Behind a lock plug, this arm turns 90° and hooks a lid to its housing against a pull of 120 N. It sits on a 5 mm square, 1.3 mm long with 0.8 mm corners, under an M3 screw and a 7 mm washer. Seen from the key, with angles counter-clockwise from the right, it points up when unlocked and right when locked, where it lies behind a ledge from 8.5 to 10.9 mm off the axis, reached over a 20° ramp. A fixed lug from 205° to 245°, between radii 5.2 and 6.5 mm, must stop it both ways; the housing leaves a passage 10 mm wide and 13 mm long for the arm, and 30,000 are needed a year.

I stamp the cam from C45 sheet, 1.52 mm thick. That is more than the 1.3 mm square, so the washer clamps the cam and not the plug. The arm is 8 mm wide and reaches 12 mm, past the whole ledge, and its 2 mm corners help it onto the ramp.

The longest lever is from the washer's edge to the ledge's far side, 7.4 mm, so 120 N gives 890 N·mm. On the 7.5 mm of steel beside the square hole that is about 310 MPa at most. Hardened to 36 HRC, the cam keeps a wide margin and resists wear on the ramp. Zinc plating protects it from damp. The hub is 6.6 mm in radius, cut back to 5 mm over 130°; the 40° lug leaves exactly 90° of turn.

CAD program (OpenSCAD, mm):

```openscad
// Cam.

$fn = 96;

BORE_D = 10;
SQUARE = 5;
CAM_T = 1.52;
CAM_W = 8;
CAM_REACH = 12;
CAM_HUB = 6.6;
LOCK_TURN = 90;  // locked, the cam points to the lid's middle; unlocked, upward
LUG_ARC = 40;

half = (LOCK_TURN + LUG_ARC) / 2;

function polar(r, angle) = [r * cos(angle), r * sin(angle)];

module rounded_rect(size, radius) {
    offset(r = radius)
        offset(delta = -radius)
            square(size, center = true);
}

// A rounded rectangle on the centre line, from y0 up to y1.
module band(width, y0, y1, radius) {
    translate([0, (y0 + y1) / 2])
        rounded_rect([width, y1 - y0], radius);
}

module sector() {
    polygon(concat([[0, 0]], [for (a = [-half, 0, half]) polar(CAM_REACH, 270 + a)]));
}

module cam() {
    linear_extrude(height = CAM_T)
        difference() {
            union() {
                difference() {
                    circle(r = CAM_HUB);
                    sector();
                }
                circle(d = BORE_D);
                band(CAM_W, 0, CAM_REACH, 2);
            }
            rounded_rect([SQUARE + 0.2, SQUARE + 0.2], 0.8);
        }
}

cam();
```
